We need the upper covering of a drone's right wing, 60 a year, bonded to a nylon frame and, over its outer 12 mm, to the spigot of the nylon wing tip. From the craft's middle plane (x) and feet (z), it runs from x = 80.5 to 430. The leading edge is at z = 492, 507 and 368 for x = 80.5, 254 and 430; the rear edge runs straight from z = 255 to 198. The wing section is 37, 34 and 22 mm thick at those three places. The frame's glue faces lie 0.62 mm under the finished surface, on ribs 23 mm apart inboard of x = 254 and 16.5 mm outboard. A 54 mm round nacelle breaks the leading edge at x = 254, its axis 8 mm to the belly side of the chord plane. A 56 x 48 mm servo bay, turned 8.5°, needs access at x = 209, z = 311. A hard landing twists the wing with 9 N·m. It sees sun and frost.

With glue faces 0.62 mm down, skin and glue line have to share that depth: 0.47 mm of ASA and 0.15 mm of epoxy. ASA stands sunlight, and it expands much as the nylon frame does.

The landing twist sets the thickness. The wing box encloses about 3,000 mm² at its outer end, so the shear is 9,000 / (2 x 3,000 x 0.47) = 3.2 MPa. A 0.47 mm panel between ribs 16.5 mm apart should buckle at roughly 8 MPa.

The sheet starts at 0.5 mm and is drawn into a hollow mould, so the outside takes the mould's shape and scatter in thickness goes to the glue side. A router then trims it. The skin stops 0.15 mm short of the chord plane and of both ends, and resin fills these seams. The cut-out round the nacelle has 0.4 mm of play and is sealed. The servo window is 0.15 mm larger than the bay all round.

The model, in FreeCAD:

```python
"""Right back skin."""

import math
import FreeCAD as App
import Part
from FreeCAD import Vector

RIDGE = (0, 627, 16, 92, 22)  # x, z of the leading edge, z of the trailing edge, thickness and camber, as in the next four
ROOT = (80.5, 492, 117, 37, 4.5)
KINK = (254, 507, 131.5, 34, 4.5)
CRANK = (430, 368, 97, 22, 2)
TIP = (500, 178, 16, 10, 0)
ALONG = [i * (i - 1) / 30 for i in range(7)]  # the section's control points, as parts of the chord,
THICK = (0, 0.25, 0.44, 0.66, 0.54, 0.4, 0)  # of the thickness
CAMBER = (0, 0, 0.1, 4, -1.4, 0.1, 0)  # and of the camber, which is reflexed
TRAILING_LAND = 1
BELLY, BACK = -1, 1
WING_RUN = 0.92  # the part of a section's curve that the skins and what they cover need
FIT = 0.2  # play round printed and cut pieces
SKIN = 0.47
SKIN_SEAM = 0.15  # filled with resin along the leading edge and at both ends
SKIN_BOND = 0.15  # glue line under the skins; the epoxy holds glass beads of this size
UNDER_SKIN = SKIN + SKIN_BOND
REAR_EDGE = (255, 198)  # z at the root and at the crank
HINGE_ROOT = (82.5, 0, 244.5)
HINGE_SWEEP = 8.5
LINK_AT, LINK_RUN, LINK_RISE, LINK_TILT = 137, 78, 10, 5  # the servo's shaft, from the hinge
BAY_CENTRE, BAY, BAY_R = (-22, -7), (56, 48), 4
BAY_SEAT = 6
THRUST_Y = -8
NACELLE_D, NACELLE_TOP, NACELLE_SHOULDER, NACELLE_POINT = 54, 505, 455, 410
NOSE_ROWS = [(0, 627), (12, 625.5), (24, 621.5), (35, 614.5), (45, 603), (55, 586), (64, 565), (72, 542), (79, 517)]  # x and z of the outline of the fuselage's nose; only its top is used here, as a height beyond the wing
SIDES = (-1, 1)
SWEEP = math.radians(HINGE_SWEEP)
HINGE = App.Placement(Vector(*HINGE_ROOT), App.Rotation(
    Vector(math.cos(SWEEP), 0, -math.sin(SWEEP)),
    Vector(-math.sin(SWEEP), 0, -math.cos(SWEEP)),
    Vector(0, 1, 0), "ZXY"))  # x outward, y aft, z to the back
SERVO = HINGE * App.Placement(Vector(LINK_AT, -LINK_RUN, LINK_RISE), App.Rotation(Vector(1, 0, 0), -LINK_TILT))
FAR = 700  # beyond every piece


def last(inside, a, b):
    """Where a condition that holds at a ends, on the way to b."""
    for _ in range(30):
        a, b = ((a + b) / 2, b) if inside((a + b) / 2) else (a, (a + b) / 2)
    return a


def station(x):
    rows = (RIDGE, ROOT, KINK, CRANK, TIP)
    a, b = next((a, b) for a, b in zip(rows, rows[1:]) if abs(x) <= b[0])
    return (x, *(p + (q - p) * (abs(x) - a[0]) / (b[0] - a[0]) for p, q in zip(a[1:], b[1:])))


def poles(row, side, depth=0.0, end=1.0):
    """Control points of one side of a section, so far under the surface, from the leading edge to a part of its run."""
    x, nose, tail, thick, camber = row
    nose -= depth
    points = [Vector(x, camber * c + side * (thick * t + TRAILING_LAND / 2 * s - depth * (t > 0 or s > 0)), nose - s * (nose - tail)) for s, t, c in zip(ALONG, THICK, CAMBER)]
    kept = []
    while points:
        kept.append(points[0])
        points = [a + (b - a) * end for a, b in zip(points, points[1:])]
    return kept


def surface(x, z, side, depth=0.0):
    """y of the belly or the back."""
    row = station(x)
    nose = row[1] - depth
    return poles(row, side, depth, math.sqrt(max(nose - z, 0) / (nose - row[2])))[-1].y


def bezier(points):
    curve = Part.BezierCurve()
    curve.setPoles(points)
    return curve.toShape()


def closed(one, other):
    """The outline made of two curves that start at the leading edge."""
    return Part.Wire([
        bezier(one),
        Part.LineSegment(one[-1], other[-1]).toShape(),
        bezier(other[::-1]),
        Part.LineSegment(other[0], one[0]).toShape(),
    ])


def prism(outline, reach):
    """An outline in the chord plane, extruded so far to the belly and to the back."""
    return Part.Face(outline).translated(Vector(0, -reach, 0)).extrude(Vector(0, 2 * reach, 0))


def rear_edge(x):
    return REAR_EDGE[0] + (REAR_EDGE[1] - REAR_EDGE[0]) * (x - ROOT[0]) / (CRANK[0] - ROOT[0])


def planform(x):
    """What lies between two x, from the wing's rear edge on."""
    points = [Vector(v, 0, rear_edge(v)) for v in x] + [Vector(v, 0, rear_edge(v) + FAR) for v in x[::-1]]
    return prism(Part.makePolygon(points + points[:1]), RIDGE[3])


def nacelle_radius(z):
    return NACELLE_D / 2 * (1 - (max(NACELLE_SHOULDER - z, 0) / (NACELLE_SHOULDER - NACELLE_POINT)) ** 2)


def nacelle_notch(side):
    """The skin's cut-out round the nacelle, in x and z: the belly skin is bonded to it, and the back skin's seam is sealed."""
    def hides(x, z):
        rise = max(side * (surface(x, z, side, UNDER_SKIN) - THRUST_Y), 0)
        return math.hypot(x - KINK[0], rise) < nacelle_radius(z) + (SKIN_SEAM if side == BELLY else 2 * FIT)

    end = last(lambda z: hides(KINK[0], z), NACELLE_TOP, NACELLE_POINT)
    flanks = []
    for way in SIDES:
        top = station(KINK[0] + way * NACELLE_D / 2)[1]
        heights = [end + (top - end) * (k / 8) ** 2 for k in range(1, 9)]
        flanks.append([(last(lambda x: hides(x, z), KINK[0], KINK[0] + way * NACELLE_D), z) for z in heights])
    rim = [Vector(x, 0, z) for x, z in [*flanks[0][::-1], (KINK[0], end), *flanks[1]]]
    curve = Part.BSplineCurve()
    curve.interpolate(rim)
    corners = [rim[-1], Vector(rim[-1].x, 0, NOSE_ROWS[0][1]), Vector(rim[0].x, 0, NOSE_ROWS[0][1]), rim[0]]
    return Part.Wire([curve.toShape()] + [Part.LineSegment(a, b).toShape() for a, b in zip(corners, corners[1:])])


def bay_opening(grow):
    """The servo bay as seen from the back, cut right through."""
    middle = SERVO.multVec(Vector(*BAY_CENTRE, BAY_SEAT))
    width, length = BAY[0] + 2 * grow, BAY[1] + 2 * grow
    bay = Part.makeBox(width, length, 2 * ROOT[3], Vector(-width / 2, -length / 2, -ROOT[3]))
    bay = bay.makeFillet(BAY_R + grow, [e for e in bay.Edges if e.BoundBox.ZLength > ROOT[3]])
    bay.Placement = App.Placement(Vector(middle.x, 0, middle.z), HINGE.Rotation)
    return bay


def skin(side):
    """It is bonded in a closing jig, whose halves shut on the chord plane round nacelle and tip and set section and twist."""
    sections = [closed(poles(row, side, end=WING_RUN), poles(row, side, SKIN, end=WING_RUN)) for row in (ROOT, KINK, CRANK)]
    sheet = Part.makeLoft(sections, True, True)
    sheet = sheet.common(planform((ROOT[0] + SKIN_SEAM, CRANK[0] - SKIN_SEAM)))
    sheet = sheet.cut(Part.makeBox(2 * FAR, 2 * SKIN_SEAM, 2 * FAR, Vector(-FAR, -SKIN_SEAM, -FAR)))
    sheet = sheet.cut(prism(nacelle_notch(side), ROOT[3]))
    if side == BACK:
        sheet = sheet.cut(bay_opening(SKIN_SEAM))
    return sheet


result = skin(BACK)
Part.show(result)
```
